- Presses a printer's carriage away from the plate of an exchangeable head, so that the head's locating pins can't rattle in their holes.
- Four work together on each head; 240 are needed a year.
- Lies in a flat bay, 21 mm wide and 1 mm deep, with 1 mm radii at its inner corners. The bay's outer end is open, and the plate's edge is 13.5 mm from the inner wall.
- The carriage's flat underside closes the gap over the bay's floor to 1.3 mm.
- Wanted force at that gap: 8 to 30 N from each, over the spread of bought stock.
- The head is taken off and refitted by hand, so the part must stay in the bay and recover.
- Indoor air, up to 50 °C, with some graphite dust.

The gap is small and the force modest, so a soft sheet does the work of a spring. I take 2 mm closed-cell EPDM sponge of a firm grade, ASTM D1056 2A3. At 1.3 mm it is squeezed by 35 %, where I expect about 0.094 MPa. An area of 12 × 20 mm then gives 23 N. The thinnest sheet should still give about 10 N; both figures need a test on the delivered stock.

At full width the firm end of the stock would miss the upper limit. The grade allows about 0.09 MPa at 25 %, which in plain proportion makes 0.126 MPa and 30 N at 35 %; a sheet 2.4 mm thick is squeezed by 46 % and gives about 40 N. Sponge that stays squeezed also slackens, faster when warm, and the thinnest sheet has only 2 N to lose. So before a sheet is cut up, one pad from it is squeezed to 1.3 mm and kept so for a day at 50 °C. If it gives over 30 N at the start, the sheet's pads are cut narrower: 20 mm × 23 N / measured force, which is 11.5 mm at 40 N and brings them back to 23 N. If it gives under 8 N at the end, or would at the narrower width, the sheet goes back.

The outline leaves 0.5 mm to each of the bay's three walls, which gives the squeezed sponge room to bulge. Corners have a 0.5 mm radius. A laser cuts it straight from sheet, so no die is needed and the size can change with the next batch. The flat underside is glued to the bay's floor, which keeps it there when the head comes off.

The part in CadQuery (millimetres):

```python
"""Pad."""

import cadquery as cq

PAD_WIDE = 20  # from a sheet whose test pad gives over 30 N: 20 * 23 / that force
PAD_THICK = 2
PAD_CORNER = 0.5
PAD_LONG = 12

result = (
    cq.Workplane("XY")
    .rect(PAD_LONG, PAD_WIDE)
    .extrude(PAD_THICK)
    .edges("|Z")
    .fillet(PAD_CORNER)
)
```
